In a small robot arm, a servo in the upper arm bends the elbow through a crank and a lever. This part joins the two pins.

- The pins are parallel and 57 mm apart.
- Each pin carries a flanged ball bearing, 3 x 8 x 4 mm, with a flange 9.5 mm across and 0.9 mm thick on the outer side. The part holds the outer races.
- Screw heads on the crank sweep past on the inner side, right up to the bearings' inner ends, so the part must not stand out beyond those ends.
- With the servo stalled at the end of its travel the part pushes or pulls with 140 N. In everyday moves it bears at most half of that.
- It swings back and forth all day, indoors, and must not rattle.
- Quantity: 500 a year.

Under their flanges the bearings are 3.1 mm wide, so a flat plate of 2 mm fits and stays 1.1 mm clear of the swept side. It is laser-cut from aluminium 5052-H32.

A laser-cut hole is too rough for a bearing, so both seats are reamed to 7.99 mm. That gives a light press on the 8 mm races and no rattle. Each seat has a round eye of 6 mm radius, which leaves 2 mm of metal round the race.

The bar between the eyes is bowed to one side, and this sets the stress. The worst section is where the bar turns down to one eye: 4.4 mm wide, with its middle 5.1 mm off the line of the pins. With 140 N, bending gives 140 x 5.1 / 6.45 = 111 MPa and the direct load about 15 MPa. The sum of about 126 MPa compares with a yield strength of 193 MPa. A stall is rare, but the everyday swings go on for years: their 70 N give 63 MPa each way, and the fatigue strength of 5052-H32 is about 117 MPa.

CAD program (CadQuery, mm):

```python
"""Elbow link."""

import cadquery as cq

T = 2
PRESS = 0.01
F693 = (3, 8, 4, 9.5, 0.9)
LINK = 57


def outline(*corners):
    """A plate with round corners, each (x, y, radius)."""
    plate = cq.Workplane("XY").polyline([c[:2] for c in corners]).close().extrude(T)
    for x, y, r in corners:
        if r > 0:
            plate = plate.edges(cq.selectors.NearestToPointSelector((x, y, T / 2))).fillet(r)
    return plate


def discs(d, *points):
    return cq.Workplane("XY").pushPoints(points).circle(d / 2).extrude(T)


link = (
    outline((0, 4, 0), (10, 4.5, 10), (29.5, 9, 15), (47, 9, 12), (LINK, 4, 0), (LINK, 0, 0), (48, 3.5, 8), (30, 3.8, 15), (6, -2.5, 0), (0, -2.5, 0))
    .union(discs(12, (0, 0), (LINK, 0)))
    .cut(discs(F693[1] - PRESS, (0, 0), (LINK, 0)))
)

result = link
```
